In a microscope's slide mover this piece travels 38 mm front to back and carries the sideways arm at its front. Datum: the arm's rear face, on the guide's centre line; y runs back.

- Guide: flat top 16 mm wide, under the carriage.
- Arm: top 0.5 mm above the guide's top; M2.5 threads at x = ±4.5, y = -2. It must stand square within 0.5 degrees.
- Toothed dovetail bar under the carriage, y = 1.4 to 56.4, with M1.6 threads at x = 0, y = 4.9, 28.9 and 52.9.
- Stop pin in the guide: 2 mm, 1.5 mm high, x = 5.9. It lies at y = 6.8 at one end of travel and y = 44.8 at the other, and is hit with 167 N.
- A flat scale lies on top from x = -6.1 to -1.3, with M1.6 screws at x = -3.7, y = 6.7 and 51.1.
- Load: 30 N down, 40 mm left of centre, at the arm.
- 1,500 a year; wiped with ethanol.

This is a flat bar, 66 x 16 x 4.5 mm, milled from aluminium 6061 and anodised black. It covers the arm's joint and the whole toothed bar.

A step 0.5 mm deep under the front end takes the arm. Its shoulder spans the full 16 mm width and squares the arm, which two screws in clearance holes could not do. Under the M2.5 heads 2.2 mm of metal remains.

The stop is a groove in the underside, 40 mm long and 2.4 mm wide. With a 2 mm pin that leaves exactly 38 mm of travel. It is 1.8 mm deep, so the pin does not touch its roof. At 167 N the pin bears on about 2 x 1.5 mm, or 56 MPa, which the aluminium takes easily.

The scale overlaps the edge of the M1.6 heads that hold the toothed bar. Their seats are therefore 1.4 mm deep, just more than the 1.3 mm heads, and the scale lies flat. The front top edge is bevelled by 1.5 mm.

CAD program (build123d, mm):

```python
"""Y carriage. y = 0 is its front end, 9.6 mm in front of the arm's rear face; z = 0 is the underside, on the guide."""

from build123d import *

CORNER_R = 1.1  # milled corners
M1_6, M2, M2_5, M4 = 1.6, 2, 2.5, 4
CLEARANCE = {M1_6: 1.8, M2: 2.4, M2_5: 2.9, M4: 4.5}  # ISO 273 holes
HEAD_SEAT = {M1_6: 3.5, M2: 4.3, M2_5: 5.4}
SHOULDER = 0.5
GUIDE_X = -32.3
GUIDE_W = 16
CARRIAGE_Y, CARRIAGE_L, CARRIAGE_T, NOSE, EDGE = 1.6, 66, 4.5, 1.5, 0.4
JOIN_HOLES, JOIN_SEAT = [(x, 7.6) for x in (-4.5, 4.5)], 1.8
RACK_Y = 40.1
RACK_HOLES, RACK_SEAT = [(0, y) for y in (-24, 0, 24)], 1.4
Y_RANGE = (-32, 6)
PIN_X = 5.9
PIN_Y = 24
PIN_D = 2
GROOVE_W, GROOVE_H = 2.4, 1.8
ARM_W = 11.2
Y_SCALE_X = GUIDE_X - 6.1
Y_SCALE_W = 4.8
Y_SCALE_HOLES = [(x, -Y_SCALE_W / 2) for x in (-22.2, 22.2)]


def span(x0, x1, y0, y1, radius=0):
    """A rectangle between four limits, as a face."""
    with BuildSketch(mode=Mode.PRIVATE) as sketch:
        with Locations(((x0 + x1) / 2, (y0 + y1) / 2)):
            Rectangle(x1 - x0, y1 - y0)
        if radius:
            fillet(sketch.vertices(), radius)
    return sketch.face()


CARRIAGE_SCALE_HOLES = [(Y_SCALE_X - GUIDE_X - v, RACK_Y - CARRIAGE_Y + u) for u, v in Y_SCALE_HOLES]
CARRIAGE_RACK_HOLES = [(x, RACK_Y - CARRIAGE_Y + y) for x, y in RACK_HOLES]


def carriage_outline():
    return span(-GUIDE_W / 2, GUIDE_W / 2, 0, CARRIAGE_L, CORNER_R)


def stop_groove():
    """The stop pin meets its ends."""
    with BuildSketch(mode=Mode.PRIVATE) as groove:
        with Locations((PIN_X, PIN_Y - CARRIAGE_Y - sum(Y_RANGE) / 2)):
            SlotOverall(Y_RANGE[1] - Y_RANGE[0] + PIN_D, GROOVE_W, rotation=90)
    return groove.face()


with BuildPart() as carriage:
    extrude(carriage_outline(), CARRIAGE_T)
    chamfer(carriage.edges().group_by(Axis.Z)[-1], EDGE)
    with BuildSketch(Plane.YZ):
        Polygon((0, CARRIAGE_T - NOSE), (NOSE, CARRIAGE_T), (0, CARRIAGE_T), align=None)
    extrude(amount=GUIDE_W, both=True, mode=Mode.SUBTRACT)
    extrude(span(-GUIDE_W, GUIDE_W, 0, ARM_W - CARRIAGE_Y), SHOULDER, mode=Mode.SUBTRACT)
    extrude(stop_groove(), GROOVE_H, mode=Mode.SUBTRACT)
    with Locations(Plane.XY.offset(CARRIAGE_T)):
        with Locations(JOIN_HOLES):
            CounterBoreHole(CLEARANCE[M2_5] / 2, HEAD_SEAT[M2_5] / 2, JOIN_SEAT)
        with Locations(CARRIAGE_RACK_HOLES):
            CounterBoreHole(CLEARANCE[M1_6] / 2, HEAD_SEAT[M1_6] / 2, RACK_SEAT)
        with Locations(CARRIAGE_SCALE_HOLES):
            Hole(M1_6 / 2)

result = carriage.part
```
